This is the middle length of a cranked, welded arm that carries a slicing knife. Seen from above, with x to the right and y to the rear, the first length runs along x and ends at (185, -336). The last runs along y and starts at (292, -208.5). Both are square tubes, 40 mm outside, at the same level, and this piece joins those two points. Two cables, 7 and 3 mm thick, run inside the arm. The blade's edge is at (0, -289). At worst it is pushed up with 700 N and forward with 340 N at once. Fat and cleaning water reach the arm. Yearly need: 200.

The two points are 166.5 mm apart, on a line at 50 degrees to x. Each joint is halved so that the cut faces match: 25 degrees at the front end and 20 at the rear. The tube is mitred on the saw and deburred, inside too, so that no edge cuts the cables. It needs no other work.

Its outside follows its neighbours, 40 x 40 mm. That leaves the wall. The worst section is at the rear joint, where the push upward bends it with 700 N x 0.249 m = 174 N m and the push forward with 340 N x 0.292 m = 99. On a 2 mm wall, with a section modulus of 3.54 cm³, they add up to about 77 MPa. Twisting adds 21 MPa of shear. Stainless 304 yields at about 205, so 2 mm is enough, keeps the moving arm light and leaves 36 mm inside for the cables.

CAD program (OpenSCAD, mm):

```openscad
// Arm diagonal. Here x runs along the tube's middle from its front joint, and so lies 50 degrees from the brief's x.

$fn = 96;

ARM_TUBE = [40, 40, 2];
ARM_X = [69, 185, 292];
ARM_CRANK = 50;

KNEE = ARM_CRANK / 2;
ELBOW = (90 - ARM_CRANK) / 2;
ARM_LENGTH = (ARM_X[2] - ARM_X[1]) / cos(ARM_CRANK);

module rounded_rectangle(wide, high, r) {
    offset(r = r)
        square([wide - 2 * r, high - 2 * r], center = true);
}

module box_section(wide, high, wall) {
    difference() {
        rounded_rectangle(wide, high, 1.5 * wall);
        rounded_rectangle(wide - 2 * wall, high - 2 * wall, 0.5 * wall);
    }
}

// A tube along x from 0; each end is cut at a mitre in degrees, which leans it with y.
module mitred(section, length, start = 0, end = 0) {
    wide = section[0];
    high = section[1];

    intersection() {
        translate([-wide, 0, 0])
            rotate([90, 0, 90])
                linear_extrude(height = length + 2 * wide)
                    box_section(wide, high, section[2]);

        linear_extrude(height = 2 * high, center = true)
            polygon([
                [-wide * tan(start), -wide],
                [length - wide * tan(end), -wide],
                [length + wide * tan(end), wide],
                [wide * tan(start), wide]
            ]);
    }
}

mitred(ARM_TUBE, ARM_LENGTH, KNEE, -ELBOW);
```
